Between a furnace's front frame and its left corner post is a gap beside the door, through which one would see the lining's casing. A strip has to close it. Measures are in mm, outward from the centre plane, back from the front, up from the bench.
- The frame's front face is 65 back. Three 4 mm blind rivets go through it at 171 outward, 191, 281 and 371 up.
- The post is sheet with an edge turned backward. That edge's hidden face is 155.5 outward and it ends 21 back.
- The post slides 16 forward when the side panel comes off, and must not catch.
- The sill's top is at 166 up, the underside of the side panel's top at 429.
- At the top the post's edge is cut away at 45°, from 408.5 up at 21 back to 429.5 up at the front, and the strip must fill that opening too.
- Visible, warm, wiped with ethanol.
- Yearly need: 1,000.

The strip carries nothing, so it needs only to cover and to stay clean: 1 mm stainless 304, laser-cut, with one bend.

A 24.5 mm flange lies on the frame and takes the three rivets. From it the web runs forward at 155.5 mm outward, against the hidden face of the post's edge, and ends 15 mm behind the front. That gives 6 mm of overlap with no fastening between the two, so the post simply slides forward along it and off.

At the bottom the strip stops 1 mm above the sill. At the top a flat head grows forward from the web to 3 mm behind the front, with a 45° lower edge that follows the mitre. It ends at 428.5 mm, just under the side panel's top. The head stops 3 mm short of the frame and so stays clear of the bend.

The part in FreeCAD (millimetres):

```python
"""Left jamb."""

import FreeCAD as App
import Part
from FreeCAD import Vector

WIDTH = 385
HEIGHT = 430
SKIN = 1
BEND = 2 * SKIN
POST_W = 38
POST_RETURN = 21
SIDE_X = WIDTH / 2
POST_X = SIDE_X - POST_W
COVER_LIP = 20
FRAME_Y = 65
FLANGE_X = 180
SILL_Z = 166
RIVET_HOLE = 4.1
MID_Z = 281
FRONT = Vector(0, -1, 0)

FRAME_RIVETS = [Vector(FLANGE_X - 9, FRAME_Y - SKIN, MID_Z + z) for z in (-90, 0, 90)]


def holes(shape, places, d, reach=7):
    return shape.cut([Part.makeCylinder(d / 2, 2 * reach, p - FRONT * reach, FRONT) for p in places])


front, low, top = POST_RETURN - 6, HEIGHT - COVER_LIP, HEIGHT - SKIN - 0.5
base = SILL_Z + 1
face_x = POST_X + SKIN
back_x = POST_X + BEND
bend_x = face_x + BEND
bend_y = FRAME_Y - BEND
bend_centre = Vector(bend_x, bend_y, base)

# Bent sheet: flange, bend and web
outside = Part.makeCircle(BEND, bend_centre, Vector(0, 0, 1), 90, 180)
inside = Part.makeCircle(SKIN, bend_centre, Vector(0, 0, 1), 90, 180)
flange_end = Part.makePolygon([
    Vector(bend_x, FRAME_Y - SKIN, base),
    Vector(FLANGE_X, FRAME_Y - SKIN, base),
    Vector(FLANGE_X, FRAME_Y, base),
    Vector(bend_x, FRAME_Y, base),
])
web_end = Part.makePolygon([
    Vector(face_x, bend_y, base),
    Vector(face_x, front, base),
    Vector(back_x, front, base),
    Vector(back_x, bend_y, base),
])
outline = Part.Wire(flange_end.Edges + [outside] + web_end.Edges + [inside])
sheet = Part.Face(outline).extrude(Vector(0, 0, low - base))

head = [(front, low), (3, low + front - 3), (3, top), (FRAME_Y - 3, top), (FRAME_Y - 3, low)]  # fills the post's mitre
corners = [Vector(face_x, y, z) for y, z in head]
mitre = Part.Face(Part.makePolygon(corners + corners[:1])).extrude(Vector(back_x - face_x, 0, 0))

jamb = sheet.fuse(mitre).removeSplitter()
jamb = holes(jamb, FRAME_RIVETS, RIVET_HOLE)

result = jamb.mirror(Vector(0, 0, 0), Vector(1, 0, 0))
Part.show(result)
```
